An optical encoder on the back of a servo motor needs a closed cover against dust and splashes (IP54). The datum is the seat on the motor's rear shield, a flat boss 142 mm across. The seat has a 114 mm recess, 5 deep, with a 2 mm O-ring at its mouth, and four M4 threads on a 129 circle at 45°.

The encoder is 56 across and reaches 37 behind the seat. Its plugs stand out to 46 from the axis, up to 33 behind the seat. Its mounting arm, at the bottom of the recess, reaches out to 53.5. A fan begins 58 behind the seat, and air must pass between them.

Service staff take the cover off in the field, after years in which the seal may have stuck. There is no load beyond handling. Plan for 1,500 a year.

A thin, round shell with a flange is a natural die casting, here in A380 with a wall of roughly 2.5 to 3 mm. The cone narrows from 114 to 102 mm, so it leaves the die easily and still clears the plugs.

At 42 mm high, the cover leaves 2.5 mm over the encoder inside and 16 mm to the fan outside. A 4.5 mm lip centres it in the recess and closes the O-ring's gland from within. Only this lip and the seat face are turned, since they do the sealing.

The 3.5 mm flange has four clearance holes for the M4 screws. Two more holes on the same circle are tapped M4. If the O-ring sticks, two of the cover's own screws go in there and jack it off squarely, so nobody has to pry at the sealing face.

The model, in CadQuery:

```python
"""Encoder cover."""

import math
import cadquery as cq

LEAD_IN = 0.5
CLEAR = {3: 3.4, 4: 4.5, 5: 5.5, 8: 9}  # clearance holes, ISO 273
WIDE_FIT = 0.1
COVER_PILOT_D = 114
COVER_CIRCLE = 129
COVER_D, COVER_FLANGE, COVER_LIP, COVER_H, COVER_TOP_D, COVER_WALL = 140, 3.5, 4.5, 42, 102, 2.5


def polar(radius, angle):
    return radius * math.cos(math.radians(angle)), radius * math.sin(math.radians(angle))


def circle_of(diameter, count, start=0):
    return [polar(diameter / 2, start + 360 * k / count) for k in range(count)]


def lean(height, angle):
    return height * math.tan(math.radians(angle))


def outline(points):
    """A closed outline; a third number rounds its corner."""
    corners = [p[:2] for p in points]
    sketch = cq.Sketch().polygon(corners + corners[:1])
    for p in points:
        if len(p) > 2:
            sketch = sketch.vertices(cq.selectors.NearestToPointSelector((*p[:2], 0))).fillet(p[2]).reset()
    return sketch


COVER_HOLES = circle_of(COVER_CIRCLE, 4, 45)
JACK_HOLES = circle_of(COVER_CIRCLE, 2)


def cover_section():
    """Lip, flange and cone of the encoder cover"""
    pilot, top, inner = (COVER_PILOT_D - WIDE_FIT) / 2, COVER_TOP_D / 2, COVER_PILOT_D / 2 - COVER_WALL
    return [
        (0, COVER_H),
        (top, COVER_H, 8),
        (COVER_PILOT_D / 2, COVER_FLANGE, 1.5),
        (COVER_D / 2 - lean(COVER_FLANGE, 3), COVER_FLANGE, 1),
        (COVER_D / 2, 0),
        (pilot, 0),
        (pilot, LEAD_IN - COVER_LIP),
        (pilot - LEAD_IN, -COVER_LIP),
        (inner, -COVER_LIP),
        (inner - lean(COVER_LIP + COVER_FLANGE, 4), COVER_FLANGE),
        (top - 2, COVER_H - COVER_WALL, 8 - COVER_WALL),
        (0, COVER_H - COVER_WALL),
    ]


cover = (
    cq.Workplane("XZ")
    .placeSketch(outline(cover_section()))
    .revolve(360, (0, 0, 0), (0, 1, 0))
    .copyWorkplane(cq.Workplane("XY"))
    .pushPoints(COVER_HOLES)
    .circle(CLEAR[4] / 2)
    .cutBlind(COVER_FLANGE)
    # two of the cover's screws jack it out of its O-ring in these threads
    .pushPoints(JACK_HOLES)
    .circle(4 / 2)
    .cutBlind(COVER_FLANGE)
)

result = cover
```
